Two of these guide a small lift on its upright rods; at 300 machines a year that is 600.

Each goes into an aluminium post, in a 12 mm bore that is 23 mm deep from the post's underside and opens above to 15.5 mm. The rod is stainless, 7.96 mm thick. The lift travels 25 mm at 20 mm/s, a few times per plate. At the top of its travel the bush's upper face, 25 mm above the post's underside, runs against a circlip on the rod with up to 50 N. Nothing may stand out below the post.

When someone leans on a drawn-out plate, each bush takes a tilting moment of 1.9 N m. Play may tilt the lift by no more than 0.15 mm over 40 mm. Salty drips are likely, and nobody will oil it.

Running dry on stainless steel in salty drips calls for a plastic: acetal, turned from rod, with seat and bore cut in one setting so that they share an axis.

- The barrel is 12.08 mm for a press fit in the 12 mm bore. The press closes the bore from 8.1 to about 8.02 mm, which leaves 0.06 mm of play on the rod.
- The barrel guides over its 23 mm in the press: 0.06 / 23 x 40 = 0.1 mm of tilt. The flange stands free in the 15.5 mm opening, so its bore stays wider and doesn't count.
- The moment of 1.9 N m puts about 124 N on each half of that length, 1900 / 15.3 mm. Over 8 x 11.5 mm that averages 1.35 MPa, light for acetal.
- A flange 15 mm across and 2 mm thick sits on the step in the post. It sets the height of the upper face, and it passes the circlip's 50 N into the post instead of the press fit.
- The lower end is tapered to start the press.

CAD program (OpenSCAD, mm):

```openscad
// Guide bush.

$fn = 96;

BUSH_D = 12;
BUSH_L = 25;
BUSH_FLANGE_D = 15;
BUSH_FLANGE = 2;

// Revolves corners [radius, z] about z.
module turned(profile) {
    rotate_extrude() polygon(profile);
}

BUSH_PRESS = 0.08;
BUSH_BORE = 8.1;  // pressing closes the bore to 8.02

function bush_profile() =
    let (
        r = (BUSH_D + BUSH_PRESS) / 2,
        bore = BUSH_BORE / 2,
        neck = BUSH_L - BUSH_FLANGE
    )
    [
        [bore, 0.4],
        [bore + 0.4, 0],
        [r - 0.4, 0],
        [r, 0.8],
        [r, neck],
        [BUSH_FLANGE_D / 2, neck],
        [BUSH_FLANGE_D / 2, BUSH_L],
        [bore, BUSH_L]
    ];

module bush() {
    turned(bush_profile());
}

bush();
```
